- Outer half of a toy robot's right shin, between thigh and shoe; 100,000 a year.
- Datum: the knee axis, at the joint plane with the inner half.
- Thigh: a tongue of 14.8 mm radius in front, but only 6 mm behind, turns on the knee axis; its face lies 7.5 mm outward.
- Inner half: 7.3 mm tubes with 2.3 mm screws, on the knee axis (ending 7.65 mm outward), 55.7 mm below and 6.2 ahead, and 33 below and 18.6 behind.
- A 3 mm link pin with 0.2 mm chamfers, 7 mm below and 9 behind, ends 10 mm outward, and 14 mm inward in the inner half. The link pulls on it 7.8 mm inward; link and spring on it stay inward of -2.8 mm.
- Shoe: ankle axis 63 mm below and 17 behind. Its cheek lies 9.8 mm outward, with a 7.3 mm tube on the axis and a peg 8.2 mm ahead, 5.1 mm across where it enters the shin. Round the axis a boss, 22.1 mm across, begins 10.05 mm outward. It must stop near 10 degrees each way.
- A coil spring, 10.9 mm across, sits on that tube. Its legs need a hold 12 to 16 mm ahead, at up to 210 N mm.
- Two 1 mm wires pass down inside.
- Loads: 90 N pull at the ankle, 20 N across, 2 N m of twist at the knee.

Every axis here crosses the joint plane, so a half shell in ABS can carry all of them and still leave a two-plate mould straight. The walls are 1.7 mm.

At the knee a 19 mm boss ends 7.75 mm from the plane, 0.25 mm clear of the thigh's tongue. The link pin gets a blind tapered bore, in which its end wedges. The boss round it runs 2.65 mm past the plane, but its bore is 3.25 mm wide at the mouth: it only keeps the pin from leaning until the inner half takes the other end, and the pin's two ends carry the load. At full stride, with the link leaning 10 degrees, its lever at the knee is 7.65 mm, so the twist puts 2000 / 7.65 = 261 N on the pin. This end takes 261 x 6.2 / 24 = 67 N. The bore is tight on the pin's last 0.8 mm, of which 0.2 mm is chamfer, so 0.6 mm bears, at 67 / (3 x 0.6) = 37 MPa. That is only just below the 40 MPa or so at which ABS yields, but the taper opens by only 0.01 mm a side in each mm, so a slight give brings more of the pin to bear.

At the ankle the shell narrows to a tongue 9.7 mm thick with an eye of 8 mm radius, just inside the shoe's cheek. A curved slot, 5.36 mm wide, takes the shoe's peg, and its ends stop the ankle at about 10.4 degrees.

Inside, a wedge-shaped rib stands between the spring's legs from 12 to 16 mm ahead of the ankle. At the ankle's stop it takes 210 / 14 = 15 N. Half a ring centres the coil until the shoe's tube comes through. The petal shapes outside are sunk 0.5 mm.

The model, in build123d:

```python
"""Right shin outer. The origin is on the knee axis at the joint plane, with x to the rear and y up.
It is built with z outward and mirrored at the end, so that outward is -z in the result."""

import math
from bisect import bisect
from functools import cache
from itertools import accumulate
from typing import NamedTuple
from build123d import *

CURVE = -1
OUTER = 1
INNER = -1
RIGHT = -1
WALL, RIB = 1.7, 1.2
DRAFT, RIB_DRAFT = 1, 0.6  # degrees
PLAY = 0.25  # between mouldings that move
PRESS = 0.02  # on a pin in a moulding
LEAD_IN = 0.4
FAR = 32  # above the highest shell


class Screw(NamedTuple):
    """A thread-forming screw, and the diameters of what takes it: its well, the tube round that, the boss, the pilot, the clearance hole and its pan head."""
    d: float
    length: float
    well: float
    tube: float
    boss: float
    pilot: float
    clear: float
    head: float
    head_h: float


BIG = Screw(2.3, 8, 4.9, 7.3, 4.6, 1.8, 2.5, 4.4, 1.9)
NEST, FLOOR, PILOT_DEEP = 1.2, 1.6, 17  # a boss nests in the end of the tube opposite; the floor of the well lies under the screw's head
PEG_D, PEG_NEST, PEG_WALL = 3, 2.2, 1.1  # a peg clocks two halves that have only one screw
KNEE_Z, ANKLE_Z = 100.5, 37.5
THIGH_X, SHIN_X = 32.8, 35  # parting planes of thigh and of shin and shoe
ANKLE_BACK = 17  # behind the knee
LINK_PIN = (9, -7)  # from hip and from knee to the pins of the parallel link
ANKLE_RANGE = 10
LINK_PIN_D = 3
KNEE_LINK_PIN_L = 24
KNEE_LINK_PIN_Z = -14
LINK_T = 1.5
LINK_Z = -5.6
LINK_PLAY = 0.15
KNEE_SPRING_D = 4
TONGUE_HALF = 9.7
TONGUE_R = 14.8
KNEE_BOSS_D, KNEE_HALF, KNEE_RING = 19, 17.3, (12.6, 9.4)
SHIN = {OUTER: ((-62.5, -11.2, 20, 19.2, 3.6, 3), (-52, -12, 24.5, 19.4, 3.5, 2.8), (-38, -13.4, 25, 18.4, 3.5, 2.7), (-22, -15.6, 21, 16.6, 3.9, 2.8), (-9, -17.6, 16.2, 15.2, 4.6, 3.2), (-3.4, -17, 15.6, 14.6, 4.8, 3.4)),
        INNER: ((-62.5, -11.2, 20, 16.6, 3.3, 3), (-52, -12, 24.5, 17, 3.2, 2.8), (-38, -13.4, 25, 17.4, 3.2, 2.7), (-22, -15.6, 21, 17.8, 3.6, 2.8), (-9, -17.6, 16.2, 18.4, 4.4, 3.2), (-3.4, -17, 15.6, 18.4, 4.6, 3.4))}
INSTEP = ((-71, -14.2, 10, 9.2, 2.8, 6), (-61, -14.2, 10, 9.2, 2.8, 6), (-52.4, -12.8, 10, 8.8, 3.6, 6), (-50.4, -10.6, 10, 8, 4, 6))
PETALS = (((7, -35), (1.5, -25.5, CURVE), (-4, -23.6, CURVE), (-7.6, -27.6, CURVE), (-6, -32.6, CURVE), (0, -34.4, CURVE), (6, -35.8)),
          ((7, -40.6), (-3, -44, CURVE), (-7.4, -48.6, CURVE), (-6.4, -52.6, CURVE), (-2, -52, CURVE), (3, -47, CURVE), (7.6, -41.6)),
          ((10, -35), (10.6, -27, CURVE), (14, -23.4, CURVE), (16.6, -26, CURVE), (15, -31.4, CURVE), (11, -35.6)),
          ((11, -40), (17, -41, CURVE), (19.6, -44.6, CURVE), (17, -47.4, CURVE), (12.6, -45, CURVE), (10.2, -41)))
SHIN_SCREWS = ((-6.2, -55.7, 0), (18.6, -33, 0))
ANKLE_HALF, ANKLE_EYE_R = 9.7, 8  # the shin's tongue
ANKLE_PEG_R = 8.2
ANKLE_PEG_D = 5
ANKLE_COIL_D = 9.6
ANKLE_WIRE = 1.3
ANKLE_SPRING_Z = 3.6
ANKLE_ANCHOR = (12, 16)
ANKLE_BOSS_D = 22


def slope(degrees):
    return math.tan(math.radians(degrees))


def sin(degrees):
    return math.sin(math.radians(degrees))


def cos(degrees):
    return math.cos(math.radians(degrees))


@cache
def faired(rows, count=241):
    """Many rows at even steps, on curves that pass through the given ones and never overshoot them."""
    steps = [math.hypot(b[0] - a[0], max(abs(v - u) for u, v in zip(a[1:4], b[1:4]))) for a, b in zip(rows, rows[1:])]
    rates = [[(v - u) / h for u, v in zip(a, b)] for a, b, h in zip(rows, rows[1:], steps)]
    slopes = [rates[0], *([2 * p * q / (p + q) if p * q > 0 else 0 for p, q in zip(a, b)] for a, b in zip(rates, rates[1:])), rates[-1]]
    run, out = [0, *accumulate(steps)], []
    for s in (run[-1] * i / (count - 1) for i in range(count)):
        k = min(bisect(run, s), len(steps)) - 1
        t, h = (s - run[k]) / steps[k], steps[k]
        out.append([(1 + 2 * t) * (1 - t) ** 2 * a + t * (1 - t) ** 2 * h * p + t * t * (3 - 2 * t) * b + t * t * (t - 1) * h * q for a, b, p, q in zip(rows[k], rows[k + 1], slopes[k], slopes[k + 1])])
    return out


def row_at(rows, y):
    k = min(max(bisect(rows, y, key=lambda row: row[0]), 1), len(rows) - 1)
    t = min(max((y - rows[k - 1][0]) / (rows[k][0] - rows[k - 1][0]), 0), 1)
    return [a + t * (b - a) for a, b in zip(rows[k - 1], rows[k])]


def grown(rows, grow, ruled, flush):
    """The rows of the form that lies by grow outside the given one (inside, if negative). An end named in flush stays where it is."""
    table = rows if ruled else faired(rows)
    y0, y1 = rows[0][0], rows[-1][0]
    new0, new1 = y0 - grow * (0 not in flush), y1 + grow * (-1 not in flush)
    pick, out = max if grow > 0 else min, []
    for row in rows if ruled else table[::12]:
        y = new0 + (row[0] - y0) * (new1 - new0) / (y1 - y0)
        ball = [(row_at(table, y + grow * sin(a)), grow * cos(a)) for a in range(-90, 91, 3)]
        x0, x1, high = (way * pick(way * near[i] + reach for near, reach in ball) for i, way in ((1, -1), (2, 1), (3, 1)))
        out.append((y, x0, x1, high, *row_at(table, y)[4:]))
    return out


def arch(row, lean, rake, way=1):
    """One section: from x0 over the top to x1. Its feet lean in, and its plane is raked, for draft."""
    y, x0, x1, high, *fullness = row
    points = []
    for turn in (0, 6, *range(18, 163, 18), 174, 180):
        power = 2 / (fullness[turn > 90] if turn != 90 else sum(fullness) / 2)
        swell = 3 / (2 + sin(72) ** power)
        z = high * swell * sin(min(turn, 180 - turn)) ** power
        out = math.copysign(min(swell * sin(abs(90 - turn)) ** power, 1), turn - 90)
        points.append(((x0 + x1) / 2 + ((x1 - x0) / 2 - lean * z) * out, y - rake * z, way * z))
    return Edge.make_bspline(points, [0, 0, 0, *range(11), 10, 10, 10], 3)


@cache
def body(rows, grow=0, ruled=False, flush=()):
    """Half of a sculpted form, standing on z = 0, smooth through its rows or creased at each (ruled)."""
    rows, sections = grown(rows, grow, ruled, flush), []
    for k, row in enumerate(rows):
        a, b = rows[max(k - 1, 0)], rows[min(k + 1, len(rows) - 1)]
        steep = min(math.hypot(1, max(abs(b[1] - a[1]), abs(b[2] - a[2])) / (b[0] - a[0])), 3)
        sections.append(arch(row, slope(1.5 * DRAFT) * steep, slope(DRAFT) * (2 * k / (len(rows) - 1) - 1)))
    skin = Shell.make_loft([Wire([section]) for section in sections], ruled)
    chords = [Edge.make_line(section @ 0, section @ 1) for section in (sections[0], sections[-1])]
    rim = [edge for edge in skin.edges() if abs((edge @ 0.5).Z) < 1e-4]
    ends = [Face(Wire([section, chord])) for section, chord in zip((sections[0], sections[-1]), chords)]
    return Solid(Shell([*skin.faces(), *ends, Face(Wire([*rim, *chords]))])).fix()


def offset_corners(points, grow, closed=True):
    """The corners of an outline moved outward, or those of an open line moved to its right."""
    flat = [Vector(p[0], p[1]) for p in points]
    turning = math.copysign(1, sum(a.cross(b).Z for a, b in zip(flat, flat[1:] + flat[:1]))) if closed else 1
    out = []
    for k, here in enumerate(flat):
        ways = [(flat[(i + 1) % len(flat)] - flat[i]).normalized() for i in (k - 1, k) if closed or 0 <= i < len(flat) - 1]
        first, second = (Vector(way.Y, -way.X) * turning for way in (ways[0], ways[-1]))
        place = here + (first + second) * (grow / (1 + first.dot(second)))
        radius = points[k][2] if len(points[k]) > 2 else 0
        convex = math.copysign(1, ways[0].cross(ways[-1]).Z * turning)
        out.append((place.X, place.Y, max(radius + grow * convex, 0.2) if radius > 0 else radius))
    return out


def outline(points, z=0, grow=0):
    """The closed wire of an outline at height z."""
    points = offset_corners(points, grow)
    first = next(k for k, p in enumerate(points) if p[2] != CURVE)
    points = points[first:] + points[:first]
    at = [Vector(p[0], p[1], z) for p in points]
    runs, edges = [[]], []
    for k, (_, _, radius) in enumerate(points):
        if radius > 0:
            back, on = ((at[i % len(at)] - at[k]).normalized() for i in (k - 1, k + 1))
            half = back.get_angle(on) / 2
            start, end = (at[k] + way * (radius / slope(half)) for way in (back, on))
            edges.append(Edge.make_three_point_arc(start, at[k] + (back + on).normalized() * (radius / sin(half) - radius), end))
            runs[-1].append(start)
            runs.append([end])
        else:
            runs[-1].append(at[k])
            if radius != CURVE:
                runs.append([at[k]])
    runs[-1] += runs.pop(0)
    sides = [Edge.make_line(*run) if len(run) == 2 else Edge.make_spline(run, parameters=list(range(len(run)))) for run in runs]
    return Wire([*sides, *edges])


def prism(points, z0=0, z1=FAR, draft=DRAFT, grow=0):
    """An outline at z0 carried to z1, narrowing by its draft (widening, if that is negative)."""
    if not draft:
        return Solid.extrude(Face(outline(points, z0, grow)), (0, 0, z1 - z0))
    return Solid.make_loft([outline(points, z0, grow), outline(points, z1, grow - abs(z1 - z0) * slope(draft))], True)


def rectangle(x0, x1, y0, y1, radius=0):
    return ((x0, y0, radius), (x1, y0, radius), (x1, y1, radius), (x0, y1, radius))


def post(at, diameter, z0, z1, draft=RIB_DRAFT):
    """A round post of that diameter at z0, narrowing toward z1 by its draft (widening, if that is negative)."""
    base, high = Plane((*at[:2], z0), x_dir=(0, 1, 0), z_dir=(0, 0, z1 - z0)), abs(z1 - z0)
    return Solid.make_cone(diameter / 2, diameter / 2 - high * slope(draft), high, base) if draft else Solid.make_cylinder(diameter / 2, high, base)


def turned(profile, at=(0, 0, 0), along=(0, 0, 1)):
    """A profile of (radius, height) revolved about an axis; its seam lies toward -z, or toward +y on an upright axis."""
    base = Plane(at, x_dir=(0, 1, 0) if along[2] else (0, 0, -1), z_dir=along)
    return base.location * Solid.revolve(Face(Plane.XZ.location * outline(profile)), 360, Axis.Z)


def above(z=0):
    return Solid.make_box(400, 700, 100, Plane((-200, -300, z)))


def common(a, b):
    """What two solids share."""
    return Compound((a & b).solids())


def drawn(sketch, z0, z1, draft=RIB_DRAFT):
    """A sketch at z0 carried to z1, narrowing by its draft (widening, if that is negative)."""
    face = sketch.face()
    end = face.outer_wire().offset_2d(-abs(z1 - z0) * slope(draft), Kind.INTERSECTION)
    return Solid.make_loft([Pos(0, 0, z0) * face.outer_wire(), Pos(0, 0, z1) * end], True)


def ring(at, outside, inside, z0, z1=FAR):
    """A tube that stands out from a shell's inside down to z0."""
    return post(at, outside, z0, z1, -DRAFT) - post(at, inside, z0, z1)


def rib(x0, x1, y0, y1, z0=0):
    """A rib that stands out from a shell's inside down to z0."""
    return prism(rectangle(x0, x1, y0, y1), z0, FAR, -RIB_DRAFT)


def tie(screw, way):
    """A web from a screw's boss to the wall that lies that way along x."""
    x, y, _ = screw
    return rib(*sorted((x + way * 1.4, x + way * 7)), y - 1.65, y + 1.65)


def polar(radius, angle, about=(0, 0)):
    return about[0] + radius * cos(angle), about[1] + radius * sin(angle)


def arc_slot(about, radius, middle, half_angle, width, z0, z1, draft=RIB_DRAFT):
    """A curved slot with round ends, of that width at z0."""
    with BuildSketch() as slot:
        SlotArc(Edge.make_three_point_arc(*(polar(radius, middle + way * half_angle, about) for way in (-1, 0, 1))), width)
    return drawn(slot.sketch, z0, z1, draft) if draft else Solid.extrude(Pos(0, 0, z0) * slot.sketch.face(), (0, 0, z1 - z0))


def peg(at, diameter, z):
    """A post that stands out from a shell's inside down to z, where it has that diameter and a lead-in."""
    r = diameter / 2
    return Pos(*at[:2]) * Rot(0, 0, 90) * turned(((0, z), (r - LEAD_IN, z), (r, z + 1.5 * LEAD_IN), (r + (FAR - z) * slope(RIB_DRAFT), FAR), (0, FAR)))


class Half(NamedTuple):
    """A half shell: its outer form, the room that the mould's core leaves in it, and its screw wells."""
    skin: Part
    room: Part
    wells: list


def screwed(skin, room, screws, size, wells, turn=0, pegs=()):
    """Gives a half shell its side of the screws: tubes with wells and pegs, or the bosses that nest in these and the pegs' sockets."""
    posts, nests, holes = [], [], []
    for x, y, reach in pegs:
        bore = PEG_D + 0.1
        if wells:
            posts.append(peg((x, y), PEG_D, -reach - PEG_NEST))
        else:
            posts.append(post((x, y), bore + 2 * PEG_WALL, reach, FAR, -RIB_DRAFT))
            nests.append(post((x, y), bore, reach, reach + PEG_NEST + 3))
    for x, y, reach in screws:
        end = -reach if wells else reach - NEST
        swell = (FAR - end) * slope(RIB_DRAFT)
        if wells:
            nest, seat = size.boss / 2 + 0.08, end + NEST + FLOOR
            profile = ((0, end), (size.tube / 2 - 0.3, end), (size.tube / 2, end + 0.6), (size.tube / 2 + swell, FAR), (0, FAR))
            nests.append(turned(((0, end), (nest + 0.2, end), (nest, end + NEST), (size.clear / 2, end + NEST), (size.clear / 2, seat), (0, seat)), (x, y, 0)))
            holes.append(post((x, y), size.well, seat, FAR, -RIB_DRAFT))
        else:
            profile = ((size.pilot / 2 + 0.25, end), (size.boss / 2 - 0.25, end), (size.boss / 2, end + 0.4), (size.boss / 2 + swell, FAR), (0, FAR), (0, end + PILOT_DEEP), (size.pilot / 2 - PILOT_DEEP * slope(RIB_DRAFT), end + PILOT_DEEP), (size.pilot / 2, end + 0.4))
        posts.append(Pos(x, y) * Rot(0, 0, turn) * turned(profile))
    with BuildPart() as outside:
        add(skin)
        add([end for each in posts for end in (each - above()).solids()])
    with BuildPart() as inside:
        add(room)
        add(posts, mode=Mode.SUBTRACT)
        if nests:
            add(nests)
    return Half(outside.part, inside.part, holes)


def post_diameter(size, reach, z):
    """A screw's tube at height z in its own half: the hinges turn on these."""
    return size.tube + 2 * (z + reach) * slope(RIB_DRAFT)


@cache
def moulding(half, *which):
    """The piece that a half shell's form, room and wells give."""
    skin, room, wells = half(*which)
    with BuildPart() as shell:
        add(skin)
        add(room, mode=Mode.SUBTRACT)
        if wells:
            add(wells, mode=Mode.SUBTRACT)
    return shell.part


def flipped(part):
    """The mirror image of a piece, on the other side of its parting plane."""
    with BuildPart() as image:
        add(part)
        mirror(about=Plane.XY, mode=Mode.REPLACE)
    return image.part


ANKLE = (ANKLE_BACK, ANKLE_Z - KNEE_Z)  # on the shin
CHEEK = {side: TONGUE_HALF + PLAY - side * (SHIN_X - THIGH_X) for side in (OUTER, INNER)}  # the shin's faces beside the knee's tongue
KNEE_SCREW = (0, 0, CHEEK[OUTER] - 0.1)
KNEE_LINK_Z = LINK_Z - SHIN_X + THIGH_X  # the link's middle, from the shin's parting plane
ANKLE_LEAN = math.degrees(math.asin((ANKLE_COIL_D - ANKLE_WIRE - ANKLE_PEG_D) / 2 / ANKLE_PEG_R))  # the spring's legs close in toward the toe


def ankle_anchor():
    """The shin's rib between the spring's legs."""
    half = lambda r: (ANKLE_COIL_D - ANKLE_WIRE) / 2 / cos(ANKLE_LEAN) - r * slope(ANKLE_LEAN) - 0.04
    near, far = ANKLE_ANCHOR
    return prism([(ANKLE[0] - r, ANKLE[1] + way * half(r)) for r, way in ((near, 1), (far, 1), (far, -1), (near, -1))], ANKLE_SPRING_Z - ANKLE_WIRE, FAR, -RIB_DRAFT)


@cache
def shin(side):
    rows, cheek, boss_top = SHIN[side], CHEEK[side], KNEE_HALF - side * (SHIN_X - THIGH_X)
    relief, top = ANKLE_BOSS_D + 2 * PLAY + 0.4, rows[-1][0]
    neck = ((-4, ANKLE[1] + 11), (-4, ANKLE[1] - ANKLE_EYE_R), (ANKLE[0] + ANKLE_EYE_R, ANKLE[1] - ANKLE_EYE_R, ANKLE_EYE_R - 0.2), (ANKLE[0] + ANKLE_EYE_R, ANKLE[1] + 3), (ANKLE[0] + 4, ANKLE[1] + 13))
    link_face = side * KNEE_LINK_Z + LINK_T / 2 + LINK_PLAY + (KNEE_SPRING_D + PLAY) * (side == OUTER)  # where the pin's boss ends, beside the link or its spring
    link_bore = post(LINK_PIN, LINK_PIN_D - PRESS, max(side * z for z in (KNEE_LINK_PIN_Z, KNEE_LINK_PIN_Z + KNEE_LINK_PIN_L)) + 0.15, link_face, -RIB_DRAFT)  # blind; the pin's ends wedge in its taper
    with BuildPart() as skin:
        add(body(rows))
        if side == OUTER:
            add([prism(petal, 6, FAR, 0) - body(rows, -0.5) for petal in PETALS], mode=Mode.SUBTRACT)
        add(post(ANKLE, relief, ANKLE_HALF, FAR, -DRAFT), mode=Mode.SUBTRACT)  # for the shoe's ankle boss
        add(prism(neck, 0, ANKLE_HALF))
        add(body(INSTEP, ruled=True))
        add(turned(((0, 0), (KNEE_BOSS_D / 2 + 0.15, 0), (KNEE_BOSS_D / 2 - 0.1, boss_top - 1.4), (KNEE_BOSS_D / 2 - 1.5, boss_top), (0, boss_top))))
        add(post((0, 0), KNEE_RING[0], boss_top - 0.6, FAR, -5) - post((0, 0), KNEE_RING[1], boss_top - 1, FAR, 5), mode=Mode.SUBTRACT)
        if link_face < 0:
            add(post(LINK_PIN, LINK_PIN_D + 2.5, 0, link_face) - link_bore)
    with BuildPart() as room:
        add(body(rows, -WALL))
        add(post(ANKLE, relief + 2 * WALL, ANKLE_HALF - WALL, FAR, -DRAFT), mode=Mode.SUBTRACT)
        add(prism(neck, 0, ANKLE_HALF - WALL, grow=-WALL))
        add(body(INSTEP, -WALL, ruled=True, flush=(-1,)))
        add(prism(rectangle(-2, 6, ANKLE[1] - ANKLE_EYE_R - 1, ANKLE[1]), 0, 4))  # the wires pass
        add(post((0, 0), KNEE_BOSS_D + 0.2, cheek, FAR, -DRAFT), mode=Mode.SUBTRACT)
        add(prism(rectangle(-TONGUE_R - 0.2, rows[-1][2] - WALL - 0.3, top - 3, KNEE_BOSS_D), 0, cheek))  # the fork for the thigh's tongue
        add([post((0, 0), KNEE_BOSS_D - 2 * WALL - 1, 0, boss_top - WALL - 0.3, DRAFT), post((0, 0), BIG.boss, 0, boss_top - 1.4)])  # the pilot goes on past the screw's tip
        add(post(LINK_PIN, LINK_PIN_D + 2.5, max(link_face, 0), FAR, -RIB_DRAFT) - link_bore, mode=Mode.SUBTRACT)
        add(post(ANKLE, post_diameter(BIG, ANKLE_HALF, -side * ANKLE_HALF) + 0.25, 0, ANKLE_HALF + 1, 0))
        add(tie(SHIN_SCREWS[1], 1), mode=Mode.SUBTRACT)
        if side == OUTER:
            add(arc_slot(ANKLE, ANKLE_PEG_R, 180, ANKLE_RANGE - 0.5, ANKLE_PEG_D + 0.36, 2, ANKLE_HALF + 1, 0))  # its ends stop the ankle
            coil = ANKLE_COIL_D + ANKLE_WIRE + 2 * PLAY
            cradle = ring(ANKLE, coil + 2 * RIB, coil + 0.1, ANKLE_HALF - WALL - 2, ANKLE_HALF - 0.5)  # centres the coil until the shoe's tube comes
            add([ankle_anchor(), common(cradle, prism(rectangle(ANKLE[0], ANKLE[0] + FAR, ANKLE[1] - FAR, ANKLE[1] + FAR), draft=0))], mode=Mode.SUBTRACT)
    return screwed(skin.part, room.part, (KNEE_SCREW, *SHIN_SCREWS), BIG, wells=side == INNER)


half = shin
hand = RIGHT
side = OUTER

result = moulding(half, side) if hand == side else flipped(moulding(half, side))
```
